This shield fixes a servo motor to its machine and holds the front of the shaft. Distances run back from the mounting face, in mm.

- Machine: flange 89 square; spigot 80 j6, 3 forward; four 7 holes on a 100 circle. A hub on the shaft, level with the face, must turn clear.
- Shaft: 19.8 diameter back to 7.5.
- Bearing: 47 outside, from 8.7 to 22.7. It floats against a wave washer 2.2 high and must not creep.
- Stator: face at 49, 88 round with flats and lobes; an 83 register stands 2.5 forward. Four M5 screws at (±22, ±36.5) end at 38.5.
- Winding: twelve-sided, 37 from the axis to its flats, 38.3 to its corners; flats face 0°, 30°, 60° and so on from the x axis; forward to 37.5.
- Loads: 766 N across the bearing; 15 N m about the axis.
- IP54, shaft level or down. Stator heat leaves through the flange.
- 10,000 a year.

Heat, bearing load and mounting all meet in this piece, so I make it a single aluminium die casting and turn only what must run true.

The body follows the stator's outline with walls mostly 4 to 5.5 mm thick. Eight ribs tie the bearing hub to them and share the 766 N and the heat with the front wall. The bearing seat is 47.02 mm, so the ring can slide. A groove at its middle takes an O-ring, squeezed by 15%, which keeps the ring from creeping.

The shaft passes a 20.2 mm bore. The 0.2 mm gap and a grease groove keep splashes out without a rubbing lip. Inside the spigot the face lies 1.5 mm back, which frees the hub.

An 83.04 mm recess, 2.7 mm deep, centres the stator, so the outer faces clamp before the register bottoms. The M5 threads run to 14 mm, past the screws' tips. Pockets in the flange, and cores 30 mm deep into the lobes, avoid thick lumps that would cast porous.

CAD program (FreeCAD, mm):

```python
"""Front shield. The mounting face is z = 0 and z points forward, so distances back from it are negative."""

import math
import FreeCAD as App
import Part
from FreeCAD import Vector

FLANGE_T = 8
FRONT_L = 49
BODY_R = 44
LOBE_X, LOBE_Y, LOBE_R = 22, 36.5, 7.3
FLAT_X, FLAT_HALF = 43.6, 25.9
WING_X, WING_HALF = 40, 28.4
GROOVES_AT, GROOVE_W, GROOVE_DEPTH = (19.4, 22.3), 2.1, 0.4
BLEND_R = 0.8
SEAM_STEP = 0.1  # the stack stands so far proud of the front shield
CORNERS = ((1, 1), (-1, 1), (-1, -1), (1, -1))
LOBES = [(sx * LOBE_X, sy * LOBE_Y) for sx, sy in CORNERS]
SKIN_DRAFT = 0.6
CORE_DRAFT = 1.5
BOSS_DRAFT = 2.5
POCKET_DRAFT = 4
CORE_R = 0.8  # round edge of a core
STOCK = 0.5  # on faces that are machined
LEAD_IN = 0.5  # chamfer of seats and spigots
EDGE_BREAK = 0.3  # where a machined face ends in the open
FLANGE_W, FLANGE_CORNER_D, FLANGE_EDGE_R = 89, 120, 1
PILOT_D, PILOT_H = 80, 3  # j6
PILOT_BORE = 71
FACE_RECESS = 1.5  # inside the pilot: a hub that is drawn to the shaft's shoulder turns clear
BOLT_CIRCLE, BOLT_HOLE = 100, 7
FACE_POCKET_DEPTH, FACE_RIM, BOLT_BOSS_R = 3, 2.2, 6  # pockets in the mounting face
LOBE_CORE_D, LOBE_CORE_DEPTH, LOBE_CORE_R = 6.4, 30, 44.6  # cored out from those pockets
FRONT_WALL = FACE_RECESS + 4.5
CAVITY_R = 40
WING_POCKET = (39.2, 24.4, 3)  # half width, half height, corner radius
TIE_BOSS_R = 4.8
FRONT_HUB_D, FRONT_HUB_L = 54, FACE_RECESS + 23
RIB_T, FRONT_RIBS, FRONT_RIB_L = 2.2, 8, FRONT_HUB_L - 1
WAVE_SEAT = FACE_RECESS + 5  # below the flange's face
GLAND_D, GREASE_D, GREASE_W, GREASE_AT = 20.2, 23, 2, FACE_RECESS + 1.5  # gap seal with a grease groove
RECESS_D, RECESS_DEPTH = 83.04, 2.7  # takes the stack's register
FRONT_BEARING = (20, 47, 14, 28.6)  # 6204, floats
FRONT_SEAT_D = 47.02
WAVE_HIGH = 2.2
FRONT_BEARING_REAR = -(WAVE_SEAT + WAVE_HIGH + FRONT_BEARING[2])
SEAT_GROOVE_D = 49.55
SEAT_GROOVE_W = 2
SEAT_GROOVE_AT = FRONT_BEARING_REAR + FRONT_BEARING[2] / 2
CLEARANCE = {3: 3.4, 4: 4.5, 5: 5.5}
PITCH = {3: 0.5, 4: 0.7, 5: 0.8}
TIE_M = 5
TIE_TAP, TIE_DRILL, TIE_CORE_D = 14, 15.5, 3.6  # depths from the stack's face, cored lead
ORIGIN, Z_AXIS = Vector(0, 0, 0), Vector(0, 0, 1)


def polar(r, angle):
    return r * math.cos(math.radians(angle)), r * math.sin(math.radians(angle))


LOBE_CORES = [polar(LOBE_CORE_R, math.degrees(math.atan2(y, x))) for x, y in LOBES]
BOLTS = [polar(BOLT_CIRCLE / 2, 45 + 90 * i) for i in range(4)]


def rise(length, angle):
    return length * math.tan(math.radians(angle))


def leg(hypotenuse, other):
    return math.sqrt(hypotenuse ** 2 - other ** 2)


def meeting(r, x, y, s):
    """The two points at r from the origin and at s from (x, y), anticlockwise."""
    d = math.hypot(x, y)
    middle = math.degrees(math.atan2(y, x))
    half = math.degrees(math.acos((r ** 2 + d ** 2 - s ** 2) / (2 * r * d)))
    return polar(r, middle - half), polar(r, middle + half)


# An outline is a list of arcs (x, y, r), anticlockwise, joined by their common tangents.
# A negative radius is a hollow arc and a zero radius a sharp corner.


def four_ways(quarter):
    """A closed outline from its first quarter, which runs anticlockwise."""
    half = quarter + [(-x, y, r) for x, y, r in reversed(quarter)]
    outline = half + [(-x, -y, r) for x, y, r in half]
    return [arc for arc, after in zip(outline, outline[1:] + outline[:1]) if arc != after]


def runs(outline):
    """The arcs with the directions of their outward normals at start and end."""
    normals = []
    for (x, y, r), (x2, y2, r2) in zip(outline, outline[1:] + outline[:1]):
        lean = round((r - r2) / math.hypot(x2 - x, y2 - y), 9)
        normals.append(math.atan2(y2 - y, x2 - x) - math.acos(lean))
    arcs = []
    for i, (x, y, r) in enumerate(outline):
        turn = (normals[i] - normals[i - 1]) % (2 * math.pi)
        if r < 0:
            turn -= 2 * math.pi
        arcs.append((x, y, r, normals[i - 1], normals[i - 1] + turn))
    return arcs


def spot(x, y, r, a, z):
    return Vector(x + r * math.cos(a), y + r * math.sin(a), z)


def loop(outline, z, inset=0.0):
    """The wire of an outline at a level."""
    arcs = runs(outline)
    edges = []
    for (x, y, r, a, b), (x2, y2, r2, _, _) in zip(arcs, arcs[1:] + arcs[:1]):
        r, r2 = r - inset, r2 - inset
        end, following = spot(x, y, r, b, z), spot(x2, y2, r2, b, z)
        if r:
            edges.append(Part.Arc(spot(x, y, r, a, z), spot(x, y, r, (a + b) / 2, z), end).toShape())
        if (following - end).Length > 1e-6:
            edges.append(Part.LineSegment(end, following).toShape())
    return Part.Wire(edges)


def drafted(outline, z, height, draft, edge_r=0.0):
    """A solid on a smooth outline that narrows to its far end, where its edge is round."""
    up = math.copysign(1, height)
    half = 45 - draft / 2
    inset, setback = rise(abs(height), draft), rise(edge_r, half)

    def wall(x, y, r, a):
        def at(depth, back):
            return spot(x, y, r - depth, a, z + height - up * back)

        if not edge_r:
            return Part.Wire([Part.LineSegment(at(0, abs(height)), at(inset, 0)).toShape()])
        along, across = polar(setback, draft)
        high, wide = polar(edge_r, half)
        tangent = at(inset - across, along)
        return Part.Wire([
            Part.LineSegment(at(0, abs(height)), tangent).toShape(),
            Part.Arc(tangent, at(inset + setback - wide, edge_r - high), at(inset + setback, 0)).toShape(),
        ])

    faces = [Part.Face(loop(outline, z)), Part.Face(loop(outline, z + height, inset + setback))]
    arcs = runs(outline)
    for (x, y, r, a, b), (x2, y2, r2, _, _) in zip(arcs, arcs[1:] + arcs[:1]):
        faces += wall(x, y, r, a).revolve(Vector(x, y, 0), Vector(0, 0, r), math.degrees(abs(b - a))).Faces
        straight = spot(x2, y2, r2, b, 0) - spot(x, y, r, b, 0)
        if straight.Length > 1e-6:
            faces += wall(x, y, r, b).extrude(straight).Faces
    solid = Part.makeSolid(Part.Shell(faces))
    if solid.Volume < 0:
        solid.reverse()
    return solid


def revolved(*points):
    """A solid of revolution from half of its axial section, as (radius, z)."""
    corners = [Vector(r, 0, z) for r, z in points]
    return Part.Face(Part.makePolygon(corners + corners[:1])).revolve(ORIGIN, Z_AXIS, 360)


def circle_edge(part, r, z):
    circles = [e for e in part.Edges if isinstance(e.Curve, Part.Circle)]
    return min(circles, key=lambda e: abs(e.Curve.Radius - r) + abs(e.Curve.Center.z - z))


def tapped(m, tap_depth, drill_depth):
    """A blind hole down from z = 0 with a 140 degree point; its thread stands at the major diameter."""
    r = (m - PITCH[m]) / 2
    return revolved((0, 0), (m / 2, 0), (m / 2, -tap_depth), (r, -tap_depth), (r, -drill_depth), (0, -drill_depth - rise(r, 20)))


def flange_outline():
    """A square with its corners turned off."""
    side = FLANGE_W / 2 - 2
    end = leg(FLANGE_CORNER_D / 2 - 2, side)
    return four_ways([(side, end, 2), (0, 0, FLANGE_CORNER_D / 2), (end, side, 2)])


def body_outline(grow=0.0):
    """Round yoke, two grooved flats on wings, and four lobes for the tie screws."""
    flat, slide = FLAT_X + grow, rise(grow, 22.5)
    bevel = math.degrees(math.atan2(WING_HALF - FLAT_HALF, FLAT_X - WING_X))
    quarter = []
    for y in GROOVES_AT:
        mouth, floor = GROOVE_W / 2 - slide, GROOVE_W / 2 - GROOVE_DEPTH - slide
        quarter += [(flat, y - mouth, 0), (flat - GROOVE_DEPTH, y - floor, 0), (flat - GROOVE_DEPTH, y + floor, 0), (flat, y + mouth, 0)]
    quarter += [(flat, FLAT_HALF + rise(grow, 45 - bevel / 2), 0), (WING_X + rise(grow, bevel / 2), WING_HALF + grow, 0)]
    r, lobe_r, blend = BODY_R + grow, LOBE_R + grow, BLEND_R - grow / 2
    blend_y = WING_HALF + grow + blend
    before, after = meeting(r + blend, LOBE_X, LOBE_Y, lobe_r + blend)
    quarter += [(leg(r + blend, blend_y), blend_y, -blend), (0, 0, r), (*before, -blend), (LOBE_X, LOBE_Y, lobe_r), (*after, -blend), (0, 0, r)]
    return four_ways(quarter)


def shield_cavity():
    """Room for the winding heads: round, with pockets in the wings and bosses for the tie screws."""
    x, y, corner = WING_POCKET
    before, after = meeting(CAVITY_R - 2, LOBE_X, LOBE_Y, TIE_BOSS_R + 2)
    return four_ways([(x - corner, y - corner, corner), (leg(CAVITY_R + 2, y + 2), y + 2, -2), (0, 0, CAVITY_R),
                      (*before, 2), (LOBE_X, LOBE_Y, -TIE_BOSS_R), (*after, 2), (0, 0, CAVITY_R)])


def face_pocket():
    """One of four pockets between the pilot, the flange's rim and the bolt bosses."""
    inner, outer = PILOT_D / 2 + 1, BOLT_CIRCLE / 2 + 1
    side, low = FLANGE_W / 2 - FACE_RIM - 1, LOBE_X / 2 + 1
    at_boss = meeting(outer - 1, *BOLTS[0], BOLT_BOSS_R + 1)[0]
    half = [(leg(inner + 1, low), low, 1), (side, low, 1), (side, leg(outer - 1, side), 1), (0, 0, outer), (*at_boss, 1)]
    return half + [(*BOLTS[0], -BOLT_BOSS_R)] + [(y, x, r) for x, y, r in reversed(half)] + [(0, 0, -inner)]


def cored_bolt_hole():
    """Two pins that meet at the parting; what the drill leaves of their flared roots breaks the hole's edges."""
    mouth = BOLT_HOLE / 2 + EDGE_BREAK
    return revolved((0, STOCK), (mouth + STOCK, STOCK), (mouth - FLANGE_EDGE_R, -FLANGE_EDGE_R), (mouth - 2 * EDGE_BREAK, 2 * EDGE_BREAK - FLANGE_T),
                    (mouth, -FLANGE_T), (0, -FLANGE_T))


def front_rib():
    """The rib on the x axis, from the hub to the wall."""
    hub_r = FRONT_HUB_D / 2
    slim = rise(FRONT_RIB_L - FRONT_WALL, BOSS_DRAFT)
    middle, length = (hub_r + CAVITY_R) / 2, CAVITY_R - hub_r + 3
    ends = []
    for dx, dy, z in ((length / 2, RIB_T / 2 + slim, -FRONT_WALL), (length / 2 - slim, RIB_T / 2, -FRONT_RIB_L)):
        corners = [Vector(middle + sx * dx, sy * dy, z) for sx, sy in CORNERS]
        ends.append(Part.makePolygon(corners + corners[:1]))
    return Part.makeLoft(ends, True, True)


def front_shield_casting():
    hub_r, bore_r = FRONT_HUB_D / 2, FRONT_SEAT_D / 2 - STOCK
    hub_l = FRONT_HUB_L - FRONT_WALL
    flange = drafted(flange_outline(), -FLANGE_EDGE_R, FLANGE_EDGE_R - FLANGE_T, SKIN_DRAFT, FLANGE_EDGE_R)
    flange_face = drafted(flange_outline(), -FLANGE_EDGE_R, FLANGE_EDGE_R + STOCK, 25)
    # The body starts inside the flange, whose round edge stands just proud of its flats
    body = Part.makeLoft([loop(body_outline(rise(FRONT_L + z, SKIN_DRAFT) - SEAM_STEP), z) for z in (FLANGE_EDGE_R - FLANGE_T, -FRONT_L - STOCK)],
                         True, True)
    top = PILOT_H + STOCK
    pilot = revolved((PILOT_BORE / 2, 0), (PILOT_D / 2 + STOCK + 0.2, 0), (PILOT_D / 2 + STOCK, top), (PILOT_BORE / 2, top))
    casting = flange.fuse([flange_face, body, pilot]).removeSplitter()

    recess = Part.makeCone(PILOT_BORE / 2, PILOT_BORE / 2 + 1, top + FACE_RECESS, Vector(0, 0, -FACE_RECESS))
    recess = recess.makeFillet(CORE_R, [circle_edge(recess, PILOT_BORE / 2, -FACE_RECESS)])
    core_l = FRONT_L + STOCK - FRONT_WALL
    core = drafted(shield_cavity(), -FRONT_L - STOCK, core_l, CORE_DRAFT, CORE_R)
    # Between the wings' corners the round cavity reaches a little beyond the wing pockets
    core_top_r = CAVITY_R - rise(core_l, CORE_DRAFT)
    bulge = Part.makeCone(CAVITY_R, core_top_r, core_l, Vector(0, 0, -FRONT_L - STOCK))
    bulge = bulge.makeFillet(CORE_R, [circle_edge(bulge, core_top_r, -FRONT_WALL)])
    bulge = bulge.common(Part.makeBox(2 * BODY_R, WING_HALF, FRONT_L, Vector(-BODY_R, -WING_HALF / 2, -FRONT_L - STOCK)))
    casting = casting.cut([recess, core, bulge]).removeSplitter()

    root_r = hub_r + rise(hub_l, BOSS_DRAFT)
    casting = casting.fuse(Part.makeCone(hub_r, root_r, hub_l, Vector(0, 0, -FRONT_HUB_L))).removeSplitter()
    casting = casting.makeFillet(1.5, [circle_edge(casting, root_r, -FRONT_WALL)])
    rib = front_rib()
    casting = casting.fuse([rib.rotated(ORIGIN, Z_AXIS, i * 360 / FRONT_RIBS) for i in range(FRONT_RIBS)]).removeSplitter()

    cores = [revolved((0, -WAVE_SEAT - STOCK), (bore_r - rise(hub_l, CORE_DRAFT), -WAVE_SEAT - STOCK), (bore_r, -FRONT_HUB_L), (0, -FRONT_HUB_L))]
    for x, y in LOBES:
        cores.append(Part.makeCone(TIE_CORE_D / 2, TIE_CORE_D / 2 - rise(3 * TIE_CORE_D, BOSS_DRAFT), 3 * TIE_CORE_D, Vector(x, y, -FRONT_L - STOCK)))
    for x, y in BOLTS:
        cores.append(cored_bolt_hole().translated(Vector(x, y, 0)))
    casting = casting.cut(cores)
    pocket = drafted(face_pocket(), STOCK, -FACE_POCKET_DEPTH - STOCK, POCKET_DRAFT, 0.5)
    casting = casting.cut([pocket.rotated(ORIGIN, Z_AXIS, 90 * i) for i in range(4)])
    return casting.cut([Part.makeCone(LOBE_CORE_D / 2 - rise(LOBE_CORE_DEPTH, 1.75), LOBE_CORE_D / 2, LOBE_CORE_DEPTH, Vector(x, y, -LOBE_CORE_DEPTH))
                        for x, y in LOBE_CORES])


seat_r, recess_r, gland_r, far = FRONT_SEAT_D / 2, RECESS_D / 2, GLAND_D / 2, FLANGE_CORNER_D
shield = front_shield_casting()
# Flange face and pilot
shield = shield.cut(revolved((PILOT_D / 2, 0), (far, 0), (far, 2 * PILOT_H), (0, 2 * PILOT_H), (0, PILOT_H), (PILOT_D / 2 - LEAD_IN, PILOT_H),
                             (PILOT_D / 2, PILOT_H - LEAD_IN)))
# Face and recess for the stack, bearing seat, gap seal
shield = shield.cut(revolved((0, 1), (gland_r, 1), (gland_r, -GREASE_AT), (GREASE_D / 2, -GREASE_AT), (GREASE_D / 2, -GREASE_AT - GREASE_W),
                             (gland_r, -GREASE_AT - GREASE_W), (gland_r, -WAVE_SEAT), (seat_r, -WAVE_SEAT), (seat_r, LEAD_IN - FRONT_HUB_L),
                             (seat_r + LEAD_IN, -FRONT_HUB_L), (seat_r + LEAD_IN, RECESS_DEPTH - FRONT_L), (recess_r, RECESS_DEPTH - FRONT_L),
                             (recess_r, LEAD_IN - FRONT_L), (recess_r + LEAD_IN, -FRONT_L), (far, -FRONT_L), (far, -FRONT_L - 2), (0, -FRONT_L - 2)))
holes = [Part.makeCylinder(SEAT_GROOVE_D / 2, SEAT_GROOVE_W, Vector(0, 0, SEAT_GROOVE_AT - SEAT_GROOVE_W / 2))]
for x, y in BOLTS:
    holes.append(Part.makeCylinder(BOLT_HOLE / 2, FLANGE_T, Vector(x, y, -FLANGE_T)))
shield = shield.cut(holes)
tie_hole = tapped(TIE_M, TIE_TAP, TIE_DRILL).rotated(ORIGIN, Vector(1, 0, 0), 180)
shield = shield.cut([tie_hole.translated(Vector(x, y, -FRONT_L)) for x, y in LOBES])
shield = shield.cut([Part.makeCylinder(CLEARANCE[TIE_M] / 2, RECESS_DEPTH, Vector(x, y, -FRONT_L)) for x, y in LOBES])

result = shield.removeSplitter()
Part.show(result)
```
